An HTD 5M belt, 35 mm wide, turns back at the far end of a linear module round an idler that must hold its two spans parallel, 25.5 mm apart between pitch lines. Measured from the idler's middle, two separate guide flanges, 1.5 mm thick with 18 mm bores chamfered 0.5 mm at the outer face, have their inner faces at 18.5 mm on either side, and two 6201 bearings, with 12 mm bores and inner rings 18.4 mm in outside diameter, lie from 22 to 32 mm. The belt pulls 1,100 N in all at up to 1,500 rpm, in dry indoor air; the maker can turn and grind but cuts no gear teeth, and needs 400 a year.

Spans 25.5 mm apart mean 25.5 x π/5 = 16 teeth. As the shop can't cut them, I start from bought toothed bar in C45 and turn the journals from the same piece, so there is no joint between pulley and shaft.

The teeth are 37 mm long, which gives the belt 1 mm on each side. Beyond them, collars of 17.98 mm carry the flanges, and a bead rolled out of each collar holds its flange. The collars end at 22 mm and locate the bearings. Being smaller than 18.4 mm, they touch only the inner rings.

The journals are ground to 12.01 mm for a light press fit, between centres drilled in both ends. An undercut 0.2 mm deep gives the grinding wheel its run-out. This is the weakest section: each bearing's 550 N acts 5 mm away, so the stress is 2,750 N mm/154 mm³ = 18 N/mm², which is low for C45 even as it reverses with every turn.

CAD program (build123d, mm):

```python
"""Idler pulley."""

from collections import namedtuple
from math import pi, radians, sqrt, tan
from build123d import *

Round = namedtuple("Round", "d length")
Step = namedtuple("Step", "d start end")
Groove = namedtuple("Groove", "width depth")
Bearing = namedtuple("Bearing", "bore outside width inner_ring")
SLIP = 0.02  # off a shaft that slides into its bore
PRESS = 0.01
LEAD_IN = 0.5
HOUSING_W = 62
HOUSING_X = HOUSING_W / 2
CAP_PILOT = 2
HTD_5M = dict(pitch=5, line=0.57, tooth=(3.0, 2.05), groove=(3.2, 2.15), tip=0.45, back=1.7)
MAIN_TEETH = 16
PULLEY_L = 40
FLANGE_T = 1.5
FLANGE_BORE = 18
STAKE, STAKE_GROOVE = 0.5, Groove(0.8, 0.3)  # a vee rolled beside each flange fills its chamfer
SHAFT_BEARING = Bearing(15, 35, 11, 21.4)  # 6202
RING_GROOVE = Round(14.3, 1.1)
UNDERCUT = Groove(RING_GROOVE.length, 0.2)  # the grinding wheel's run-out
NOSE_CENTRE = 3
BEARING_OUT = HOUSING_X + CAP_PILOT
BEARING_IN = BEARING_OUT - SHAFT_BEARING.width
COLLAR = Step(FLANGE_BORE - SLIP, -BEARING_IN, BEARING_IN)
IDLER_BEARING = Bearing(12, 32, 10, 18.4)  # 6201
JOURNAL = Step(IDLER_BEARING.bore + PRESS, BEARING_IN, BEARING_IN + IDLER_BEARING.width)  # k6
JOURNALS = (Step(JOURNAL.d, -JOURNAL.end, -JOURNAL.start), JOURNAL)
UP = (0, 0, 1)
DOWN = (0, 0, -1)
RIGHT = (1, 0, 0)
BACK = (0, 1, 0)
ON = (Align.CENTER, Align.CENTER, Align.MIN)
BOTH = (-1, 1)


def facing(point, way):
    """A place whose z points the given way."""
    return Plane(point, x_dir=BACK if way[0] else RIGHT, z_dir=way).location


def round_step(d, start, end, mode=Mode.ADD):
    """A turned diameter along z."""
    with Locations((0, 0, start)):
        Cylinder(d / 2, end - start, align=ON, mode=mode)


def turned(corners, mode=Mode.ADD):
    """A ring about z from the corners (radius, z) of its section."""
    with BuildSketch(Plane.XZ) as section:
        Polygon(*corners, align=None)
    revolve(section.sketch, Axis.Z, mode=mode)


def stake(bore, z, way, on_hub=False):
    """The bead that holds a flange whose outer face is at z, and the groove that its metal comes from."""
    r, (wide, deep) = (bore - SLIP) / 2, STAKE_GROOVE
    turned([(r, z - way * STAKE), (r + STAKE, z), (r, z)])
    if on_hub:
        turned([(r, z), (r - deep, z + way * wide / 2), (r, z + way * wide)], Mode.SUBTRACT)
    else:
        turned([(r, z), (r - wide / 2, z - way * deep), (r - wide, z)], Mode.SUBTRACT)


def rims(part, d, *heights):
    """The circular edges of diameter d about z at these heights."""
    return [e for e in part.edges().filter_by(GeomType.CIRCLE)
            if abs(2 * e.radius - d) < 0.001 and any((e.arc_center - Vector(0, 0, z)).length < 0.001 for z in heights)]


def pulley_section(belt, teeth):
    """Round grooves that blend into the lands."""
    radius, groove, tip = teeth * belt["pitch"] / (2 * pi) - belt["line"], belt["groove"][0] / 2, belt["tip"]
    root = Vector(radius - belt["groove"][1], 0)
    centre = root + Vector(groove, 0)
    along = ((radius - tip) ** 2 + centre.X ** 2 - (groove + tip) ** 2) / (2 * centre.X)
    blend = Vector(along, sqrt((radius - tip) ** 2 - along ** 2))
    flank, land = centre + (blend - centre).normalized() * groove, blend.normalized() * radius
    with BuildLine() as tooth:
        RadiusArc((land.X, -land.Y), (flank.X, -flank.Y), -tip)
        ThreePointArc((flank.X, -flank.Y), root, flank)
        RadiusArc(flank, land, -tip)
        RadiusArc(land, Vector(land.X, -land.Y).rotate(Axis.Z, 360 / teeth), -radius)
    return Face(Wire([edge.rotate(Axis.Z, k * 360 / teeth) for k in range(teeth) for edge in tooth.edges()]))


def toothed_shaft(seat_d, steps, centres):
    """The main belt's teeth between two collars, and the steps beyond them; z = 0 is the belt's middle."""
    first, last = steps[0], steps[-1]
    undercut = ring(COLLAR.d, seat_d - 2 * UNDERCUT.depth, UNDERCUT.width)
    with BuildPart() as shaft:
        extrude(pulley_section(HTD_5M, MAIN_TEETH), PULLEY_L / 2 - FLANGE_T, both=True)
        for step in (COLLAR, *steps):
            round_step(*step)
        chamfer(rims(shaft, first.d, first.start) + rims(shaft, last.d, last.end), LEAD_IN)
        with Locations((0, 0, COLLAR.start - UNDERCUT.width), (0, 0, COLLAR.end)):
            add(undercut, mode=Mode.SUBTRACT)
        for mouth, z, way in zip(centres, (first.start, last.end), (UP, DOWN)):
            with Locations(facing((0, 0, z), way)):
                Cone(mouth / 2, 0, mouth / 2 / tan(radians(30)), align=ON, mode=Mode.SUBTRACT)
    return shaft.part


def idler_pulley_blank():
    return toothed_shaft(JOURNAL.d, JOURNALS, (NOSE_CENTRE, NOSE_CENTRE))


def ring(outside, bore, length):
    with BuildPart() as part:
        round_step(outside, 0, length)
        Hole(bore / 2)
    return part.part


blank = idler_pulley_blank()

with BuildPart() as pulley:
    add(blank)
    for way in BOTH:
        stake(FLANGE_BORE, way * PULLEY_L / 2, way, on_hub=True)

result = pulley.part
```
